We need the earthed rail that carries an ion pump's element from its end wall. One sits above the anode and an identical one below. Distances are from the wall's inner face, the pump's axis and its vertical mid-plane.

- End wall: a seat 53.5 mm high and 33.5 mm wide, corners 2 mm, stands 2 mm proud and centres both rails.
- Anode: two insulators with 4 mm spigots, on the mid-plane at 29 and 63 mm. Their shield cups, 11 mm across, rest on the rail 27 mm from the axis.
- Cathodes: a flat plate on each side, its inner face 19 mm from the mid-plane, with M2.5 screws at 14 and 78 mm, 21.5 mm from the axis.
- Vacuum box: its inside is 30 mm from the axis.
- Live anode tubes reach 17 mm from the axis and 12.5 mm from the mid-plane. Stay 2.5 mm clear.

Two rails share a 65 g anode and two 29 g cathodes, in any attitude, in ultra-high vacuum with 300 °C bakes. Annual quantity: 2,000.

One piece must present a flat seat for the insulators and two side faces for the cathodes, all held from one end. A channel does this. I laser cut and bend it from 2 mm 316L, which suits the vacuum and the bake.

It is 38 mm wide outside, so its legs put the cathodes 19 mm from the mid-plane. Inside it is 34 mm, which slides over the wall's seat with 0.25 mm a side, and its 2 mm bend radius follows the seat's corners. The legs are welded to the wall on their outsides.

The back fills 27 to 29 mm from the axis and leaves 1 mm to the box. Two 4.3 mm holes take the spigots.

The legs are 12 mm high overall. That leaves 4.5 mm of metal beyond the centre of each cathode hole, and their inner faces stay 4.5 mm from the live tubes. The 2 mm sheet gives an M2.5 thread about four turns, so the cathodes need no nuts. These holes go right through and trap no gas.

The length is 86 mm, 8 mm past the last screw.

CAD program (CadQuery, mm):

```python
"""Bracket, drawn as the lower rail: the end wall's inner face is at x = 46, the pump's axis at z = 29 and the mid-plane at y = 0."""

import cadquery as cq

YOKE_L = 128
YOKE_T = 8
WALL_T = 4
BRIDGE_T = 6
END_X = YOKE_L / 2 - YOKE_T - BRIDGE_T - WALL_T
CELL_D = 17
CELL_L = 25
ROWS = 2
SHEET_T = 1.5
STRAP_Z = ROWS * CELL_D / 2 + SHEET_T
STANDOFF_L = 8
SPIGOT_HOLE = 4.3
STANDOFF_PITCH = 2 * CELL_D
SHIELD_T = 0.5
CATHODE_GAP = 6.5
BRACKET_L, BRACKET_W, BRACKET_LEG, BRACKET_T, BRACKET_BEND = 86, CELL_L + 2 * CATHODE_GAP, 12, 2, 2
BRACKET_X, BRACKET_Z = END_X - BRACKET_L / 2, STRAP_Z + STANDOFF_L + SHIELD_T + BRACKET_T
CATHODE_SCREW, CATHODE_SCREW_X, CATHODE_SCREW_Z = 2.5, 32, 21.5


def channel(width, leg, length, thickness, radius):
    """Bent U section along x, its back on z = 0 and its legs upward."""
    outer = (
        cq.Workplane("XY")
        .box(length, width, leg, centered=(True, True, False))
        .faces("<Z")
        .edges("|X")
        .fillet(radius + thickness)
    )
    inner = (
        cq.Workplane("XY", origin=(0, 0, thickness))
        .box(length, width - 2 * thickness, leg, centered=(True, True, False))
        .faces("<Z")
        .edges("|X")
        .fillet(radius)
    )
    return outer.cut(inner)


spigot_holes = (
    cq.Workplane("XY")
    .rarray(STANDOFF_PITCH, 1, 2, 1)
    .circle(SPIGOT_HOLE / 2)
    .extrude(BRACKET_LEG, both=True)
)
screw_holes = (
    cq.Workplane("XZ", origin=(0, 0, BRACKET_Z - CATHODE_SCREW_Z))
    .rarray(2 * CATHODE_SCREW_X, 1, 2, 1)
    .circle(CATHODE_SCREW / 2)  # tapped
    .extrude(BRACKET_W, both=True)
)

result = (
    channel(BRACKET_W, BRACKET_LEG, BRACKET_L, BRACKET_T, BRACKET_BEND)
    .translate((BRACKET_X, 0, 0))
    .cut(spigot_holes)
    .cut(screw_holes)
)
```
